A network cable tester has a small far-end unit that rides in a dock in the back of the instrument. Design the body of that unit; a glued 1.2 mm lid closes it. Datum: outside of its closed floor, z toward the lid; x from the middle; y from the jack's face. Millimetres.

- RJ45 jack 15.3 wide, 17.8 long, 11.5 high, on a 1.2 board, 17 wide, y 1.5 to 18.3. Solder pins stand 0.8 below the board.
- Dock: 20.6 x 20.1 at its floor, 21.0 x 20.5 at its mouth, starting at about y -0.2. The lid has an ear 1 proud on each side, 22.5 over both; a finger scoop 8 deep in each side of the dock's mouth takes it.
- Beyond its far wall the dock has a bay 16 wide. There a spring arm 12 wide, face at y 21.8, has a barb 1 proud, with a 45° ramp on its holding side, that catches at z 13.7.
- It must enter one way round only, and hold until pulled with 7 to 15 N.
- Total height with lid: up to 16.7.
- 30,000 a year.

The jack fills most of the height, so the body is a plain cup with 1.2 mm walls, moulded in ABS with a straight pull and 0.6° of draft. That taper also matches the dock.

Two side ledges carry the board's edges at z 2.4. The solder pins then end 0.4 mm above the floor. Board and jack reach z 15.1, and the rim is at 15.2, so the lid closes just over the jack. A 15.7 mm notch, open to the rim, lets the jack's face through without a slide.

Four ribs on the wall opposite the jack, 1.4 mm wide and 1.8 mm proud, run into the dock's bay. Turned round, they would meet the dock's plain wall; lid first, the lid's ears would stop on the floors of the scoops, 8 mm down. So the unit goes in only one way.

The ribs stop at z 13.7, and the barb hooks over the ends of the middle two by 0.9 mm. The outer two lie just beyond the arm. They don't steady the unit: they have 0.36 mm of play a side in the bay, and the body only 0.23 mm in the dock, so the dock's walls do that.

The model, in OpenSCAD:

```openscad
// Remote case.

$fn = 96;

FACE = 14;  // half the instrument's thickness
RIB_DRAFT = 0.6;
PLAY = 0.15;
BOARD_THICK = 1.2;
JACK = [15.3, 17.8, 11.5];
REMOTE_WALL = 1.2;
REMOTE_BOARD = [17, 1.5, 18.3];  // width, front and rear edge
REMOTE_BOARD_Z = 2.4;
REMOTE_WIDE = 20.3;
REMOTE_LONG = 19.7;
REMOTE_R = 1.5;
REMOTE_RIM = REMOTE_BOARD_Z + BOARD_THICK + JACK[2] + 0.1;
KEY_RIB = [1.4, 1.8];
KEY_RIBS = [-6.9, -2.3, 2.3, 6.9];
DOCK_Y = 31;
DOCK = [REMOTE_WIDE + 0.7, REMOTE_LONG + 0.8];
DOCK_FLOOR = REMOTE_RIM + REMOTE_WALL + 2 * PLAY - FACE;
REMOTE_Y = DOCK_Y - DOCK[1] / 2 + 0.2;
// in the instrument's frame, z toward its front: the arm's face, and the top of the ribs that it catches
LATCH_Y = REMOTE_Y + REMOTE_LONG + 0.3 + KEY_RIB[1];
LATCH_Z = -11;
eps = 0.01;

function about(middle, width) = [middle - width / 2, middle + width / 2];

// A box over the spans x and y that narrows from z[0] to z[1], with corners of radius r.
// A cutter starts earlier by over, with the same draft.
module block(x, y, z, draft = 0, r = 0, over = 0) {
    wide = abs(x[1] - x[0]);
    long = abs(y[1] - y[0]);
    high = abs(z[1] - z[0]);
    grow = over * tan(draft);
    shrink = high * tan(draft);

    translate([(x[0] + x[1]) / 2, (y[0] + y[1]) / 2, z[0]])
        rotate([z[1] < z[0] ? 180 : 0, 0, 0])
            translate([0, 0, -over])
                if (r > 0)
                    hull()
                        for (i = [-1, 1], j = [-1, 1])
                            translate([i * (wide / 2 - r), j * (long / 2 - r), 0])
                                cylinder(h = high + over, r1 = r + grow, r2 = r - shrink);
                else
                    linear_extrude(
                        height = high + over,
                        scale = [(wide - 2 * shrink) / (wide + 2 * grow), (long - 2 * shrink) / (long + 2 * grow)]
                    )
                        square([wide + 2 * grow, long + 2 * grow], center = true);
}

module remote_room() {
    block(about(0, REMOTE_WIDE + 0.2 - 2 * REMOTE_WALL), [REMOTE_WALL - 0.1, REMOTE_LONG - REMOTE_WALL + 0.2],
          [REMOTE_RIM, REMOTE_WALL], RIB_DRAFT, 0.3, over = eps);
}

module remote_mouth() {
    block(about(0, JACK[0] + 0.4), [-1, 2],
          [REMOTE_RIM, REMOTE_BOARD_Z + BOARD_THICK - 0.1], RIB_DRAFT, over = eps);
}

module ledge() {
    block([REMOTE_BOARD[0] / 2 - 0.8, REMOTE_WIDE / 2 - 0.8], [0.8, REMOTE_LONG - 0.6], [0.5, REMOTE_BOARD_Z]);
}

module remote() {
    difference() {
        block(about(0, REMOTE_WIDE + 0.2), [-0.1, REMOTE_LONG + 0.2], [REMOTE_RIM, 0], RIB_DRAFT, REMOTE_R);
        remote_room();
        remote_mouth();
    }

    // ledges for the board
    ledge();
    mirror([1, 0, 0]) ledge();

    // they go into the dock one way round only, and the latch catches the ends of the middle two
    for (x = KEY_RIBS)
        block(about(x, KEY_RIB[0]), [REMOTE_LONG - 0.6, LATCH_Y - REMOTE_Y - 0.1],
              [DOCK_FLOOR - LATCH_Z, 0], RIB_DRAFT);
}

remote();
```
